This piece closes one end of a drone's frame and ties its two splayed legs to the cross bar. Take x across the aircraft from its middle and y up from the bar's axis.

The bar is 40 mm high and lies behind the piece, with M6 bolts at x = ±125 and ±149, y = 0. In front sit the two leg sockets, each on two M6 bolts at (±198.8, -52.4) and (±210.5, -107.2). A hard landing twists each socket in the plane of the piece with up to 110 N m. Arm roots pass through this plane above y = -25 and outside x = ±171. Nothing may hang below y = -150. Weight counts, as the aircraft flies. Yearly need: 400.

All the bolts lie in one plane, so a flat plate does the job: 6061-T6, 4 mm thick, laser-cut and anodised, with no tooling.

The two bolts of a socket are 56 mm apart, so 110 N m puts about 2 kN on each. On 6 x 4 mm of plate that is 82 MPa. The outer edges lean with the legs, and the plate steps in to x = ±165 above the sockets, 6 mm clear of the arm roots. It ends at y = -132, which leaves a 20 mm strip under the windows.

Two windows of 152 x 92 mm with rounded ends take about 0.28 kg out of the plate. Small round holes and slots stand beside them. All bolt holes are 6.6 mm.

The model, in CadQuery:

```python
"""End frame. Lies flat: x across the aircraft, y the height above the arms' axis."""

import math
import cadquery as cq

ARM_Z = 603
CLEAR = {3: 3.4, 4: 4.5, 5: 5.5, 6: 6.6}
RAIL_H = 50
BAR_H = 40
BAR_BOLTS_X = (125, 149)
END_T, END_BOTTOM, END_TOP_W = 4, 471, 165
WINDOW_X, WINDOW_Z, WINDOW_W, WINDOW_H, WINDOW_R = 96, 537, 152, 92, 68
EYE_D, EYE_DX, EYE_DZ, EYE_SLOT, EYE_SLOT_DX = 9, 77, 32, (6, 24), 83
LEG_SPLAY = 12
SOCKET_X, SOCKET_Z = 193, ARM_Z - RAIL_H / 2
LEG_BOLTS = (28, 84)
SIN_LEG, COS_LEG = math.sin(math.radians(LEG_SPLAY)), math.cos(math.radians(LEG_SPLAY))


def outline(points, thickness):
    """A flat plate through (x, y, corner radius)."""
    plate = cq.Workplane("XY").polyline([p[:2] for p in points]).close().extrude(thickness)
    for x, y, radius in points:
        corner = cq.selectors.NearestToPointSelector((x, y, thickness / 2))
        plate = plate.edges("|Z").edges(corner).fillet(radius)
    return plate


def both_sides(half):
    """The outline whose right half is given, from bottom to top."""
    return half + [(-p[0], *p[1:]) for p in reversed(half)]


def on_leg(down, out=0.0):
    """x and z from the socket's top for a place on the leg."""
    return (down * SIN_LEG + out * COS_LEG, -down * COS_LEG + out * SIN_LEG)


def leg(down, out=0.0):
    x, z = on_leg(down, out)
    return (SOCKET_X + x, SOCKET_Z + z - ARM_Z)


def edge(z):
    return (SOCKET_X + 15 + (SOCKET_Z - z) * SIN_LEG / COS_LEG, z - ARM_Z, 5)


middle, step = WINDOW_Z - ARM_Z, SOCKET_Z - 1
frame = outline(
    both_sides([edge(END_BOTTOM), edge(step), (END_TOP_W, step - ARM_Z, 2), (END_TOP_W, BAR_H / 2, 5)]),
    END_T,
)

reach = WINDOW_W / 2 - WINDOW_R
corner_x = reach + math.sqrt(WINDOW_R**2 - (WINDOW_H / 2) ** 2)
for side in (1, -1):
    plane = cq.Workplane("XY", origin=(side * WINDOW_X, middle, 0))
    window = (
        plane.moveTo(-corner_x, -WINDOW_H / 2)
        .lineTo(corner_x, -WINDOW_H / 2)
        .threePointArc((WINDOW_W / 2, 0), (corner_x, WINDOW_H / 2))
        .lineTo(-corner_x, WINDOW_H / 2)
        .threePointArc((-WINDOW_W / 2, 0), (-corner_x, -WINDOW_H / 2))
        .close()
        .extrude(END_T)
        .edges("|Z")
        .fillet(12)
    )
    eyes = plane.rarray(2 * EYE_DX, 2 * EYE_DZ, 2, 2).circle(EYE_D / 2).extrude(END_T)
    slots = (
        plane.pushPoints([(-EYE_SLOT_DX, 0), (EYE_SLOT_DX, 0)])
        .slot2D(EYE_SLOT[1], EYE_SLOT[0], 90)
        .extrude(END_T)
    )
    bolts = (
        cq.Workplane("XY")
        .pushPoints(
            [(side * x, 0) for x in BAR_BOLTS_X]
            + [(side * leg(down)[0], leg(down)[1]) for down in LEG_BOLTS]
        )
        .circle(CLEAR[6] / 2)
        .extrude(END_T)
    )
    frame = frame.cut(window).cut(eyes).cut(slots).cut(bolts)

result = frame
```
